Inside each thin side wall of a tracked carrier's tub, a plate must tie together the final drive, a track-frame mount and two cross members. Positions are x rearward from the machine's middle and z up from the ground.

- Final drive: axis at x 512, z 261. A 110 mm pilot passes through and centres in the gearbox on the inner side, with M10 screws on a 130 mm circle: four at 45° to the vertical, one at the top and one at the bottom.
- Track-frame mount: centre x 255, z 236. Four M12 bolts on a 78 mm square and a 12 mm dowel that locates the frame.
- Cross members: tube ends 40 mm wide and 60 mm high, centred at x 255, z 202 and x 635, z 300.
- Tub floor: upper face at z 152. Fender above at z 440.
- Load: 3.1 kN of track pull, 115 mm outboard of the plate, and 320 N m of torque.
- Wet and muddy outside; 100 a year.

The track pull puts 3.1 kN × 115 mm = 357 N m on the wall, which a thin sheet would not hold flat. A 6 mm S235 plate spreads it to both cross members and the floor. It reaches from x 197 to 667, so one piece joins the drive to the track-frame mount and keeps the distance between them.

Everything is laser cut in one pass. The drive's opening is 111 mm: the pilot passes through with play and centres in the gearbox behind, so the plate needs no machined bore. The screw holes are 11 mm for M10 and 13.5 mm for M12. Only the 12.3 mm dowel hole locates anything.

A 104 mm hole between the two mounts saves 0.4 kg and leaves at least 31 mm of metal to the nearest hole. The plate is welded in and coated with the tub. The cross member at x 255 overlaps the lower edge of the dowel hole by 2 mm, and a weld along the whole of the tube's top would run into the hole. That seam is therefore left out for 20 mm, centred on the hole, so that the weld ends nearly 4 mm from it on either side. The track pull bends the tube sideways, which loads the middle of that seam least.

The part in CadQuery (millimetres):

```python
"""Drive plate."""

from math import cos, radians, sin
import cadquery as cq

TOP_RUN = 352  # inner face of the upper run
ROOT_R = 91
SPROCKET = (512, TOP_RUN - ROOT_R)
BOGIE_X = (-267, 255)
OUTRIGGER_Z = 236
FLANGE_BOLTS = 78
DOWEL_HOLE = (16, 12.3)
TUB_T = 2
DOUBLER_T = 6
PILOT_D, DRIVE_PCD = 110, 130  # gearbox face B14: pilot 110, M10 on 130
FLOOR_Z = 150
CROSS_AT = [(BOGIE_X[0], OUTRIGGER_Z), (BOGIE_X[1], 202), (635, 300)]  # the first two back the outriggers


def outline(points, thickness):
    """A flat plate through (x, y) points, centred on z = 0; a third number rounds that corner."""
    plate = cq.Workplane("XY").polyline([p[:2] for p in points]).close().extrude(thickness / 2, both=True)
    for x, y, r in (p for p in points if len(p) == 3):
        plate = plate.edges("|Z").edges(cq.selectors.NearestToPointSelector((x, y, 0))).fillet(r)
    return plate


def grid(w, h):
    return [(x, y) for x in (-w / 2, w / 2) for y in (-h / 2, h / 2)]


def circle_points(d, count, start=0):
    return [(d / 2 * cos(radians(start + 360 * k / count)), d / 2 * sin(radians(start + 360 * k / count))) for k in range(count)]


OUTRIGGER_BOLTS = grid(FLANGE_BOLTS, FLANGE_BOLTS)
DRIVE_BOLTS = circle_points(DRIVE_PCD, 4, 45)
GEARBOX_SCREWS = circle_points(DRIVE_PCD, 2, 90)  # they hold the geared motor while the shaft goes in
DOUBLER = (116, 116)


def make_drive_plate():
    """Ties the final drive to the rear outrigger (the track frame's arm, bolted on at its mount) and the cross members.

    Drawn flat: x is as on the machine, y is the height above the ground, and the thickness is centred on z = 0.
    """
    front, rear, top = BOGIE_X[1] - DOUBLER[0] / 2, CROSS_AT[2][0] + 32, SPROCKET[1] + 90
    foot, shoulder = FLOOR_Z + TUB_T, OUTRIGGER_Z + DOUBLER[1] / 2
    plate = outline(
        [(front, foot), (rear - 70, foot), (rear, SPROCKET[1], 20), (rear, top, 20), (SPROCKET[0] - 60, top, 40), (front + DOUBLER[0], shoulder, 40), (front, shoulder, 16)],
        DOUBLER_T,
    )
    return (
        plate
        .faces(">Z").workplane(origin=(BOGIE_X[1], OUTRIGGER_Z, 0))
        .hole(DOWEL_HOLE[1])  # the weld along the cross member's top leaves out 20 here
        .pushPoints(OUTRIGGER_BOLTS).hole(13.5)
        .faces(">Z").workplane(origin=(375, OUTRIGGER_Z, 0))
        .hole(2 * 52)
        .faces(">Z").workplane(origin=(SPROCKET[0], SPROCKET[1], 0))
        .hole(PILOT_D + 1)
        .pushPoints(DRIVE_BOLTS + GEARBOX_SCREWS).hole(11)
    )


result = make_drive_plate()
```
